The cover closes the underside of a lift motor whose bell turns round a fixed post at up to 3,200 rpm. Heights are mm above the motor's mounting face.

The bell is 80 across, ends at 22, and has an M77 × 1 inner thread from there to 31. The cover holds the lower bearing, 25 × 37 × 7, at 14.5 to 21.5, by its outer ring. Rotor lift of 73 N and a 50 N spring preload both pull the cover up against that ring. It also carries a ring magnet, 48 × 43 × 3, at 13 to 16, which sensors below read.

Fixed parts close by: a cup, 53 inside and 57 outside, up to 19; a boss of 31 up to 12; and a shoulder of 28.4 up to 14.5. Air has to reach the windings from below. It must come off for service. 80 a year.

The bearing must run true to the bell, so thread, shoulder and bearing seat are turned in one chucking from 6061-T6 and then anodised.

The seat is 37.02 mm, a sliding fit for the ring, which is set with retaining compound. Below it a lip 1.5 mm thick, bored 33 mm, takes the pull. 73 + 50 = 123 N over π × 37 × 1.5 = 174 mm² is 0.7 MPa, so the lip could be thinner, but it also has to survive handling.

The seat's outside is 43 mm, and the magnet is bonded round it. It hangs into the fixed cup with 2.5 mm to spare all round. The 2 mm floor passes 1 mm above the cup's rim.

The flange stops on the bell's end face, so the thread only pulls and does not set the height. It holds the rotor down against its lift, so it must not work loose: one drop of low-strength anaerobic thread locker secures it, with activator on the threads first, since it cures poorly between anodised faces, and a spanner can still break that for service. Eight holes of 5 mm in the floor let air in, and a pin spanner fits them.

The model, in CadQuery:

```python
"""Bell cover."""

import cadquery as cq

LIFT_BEARING = (25, 37, 7)
LIFT_BEARING_ZS = (14.5, 57)
BELL_D = 80
BELL_Z = 22
BOSS_D = 43
LIP_D = 33
THREAD_D = 77
THREAD_L = 11
SLIP = 0.02

LIFT_SEAT = LIFT_BEARING[1] + SLIP
COVER_TOP = BELL_Z + THREAD_L - 2
COVER_LIP, COVER_BORE = LIFT_BEARING_ZS[0], 72

r, seat = THREAD_D / 2, LIFT_SEAT / 2
profile = [
    (LIP_D / 2, COVER_LIP - 1.5),
    (BOSS_D / 2, COVER_LIP - 1.5),
    (BOSS_D / 2, BELL_Z - 2),
    (BELL_D / 2 - 0.8, BELL_Z - 2),
    (BELL_D / 2, BELL_Z - 1.2),
    (BELL_D / 2, BELL_Z),
    (r - 0.8, BELL_Z),
    (r - 0.8, BELL_Z + 2),
    (r, BELL_Z + 2),
    (r, COVER_TOP - 0.6),
    (r - 0.6, COVER_TOP),
    (COVER_BORE / 2, COVER_TOP),
    (COVER_BORE / 2, BELL_Z),
    (seat + 0.4, BELL_Z),
    (seat, BELL_Z - 0.4),
    (seat, COVER_LIP),
    (LIP_D / 2, COVER_LIP),
]
cover = cq.Workplane("XZ").polyline(profile).close().revolve(360, (0, 0, 0), (0, 1, 0))

# they also take a pin spanner
vents = (
    cq.Workplane("XY", origin=(0, 0, BELL_Z))
    .polarArray(32.5, 0, 360, 8)
    .circle(2.5)
    .extrude(-4)
)

result = cover.cut(vents)
```
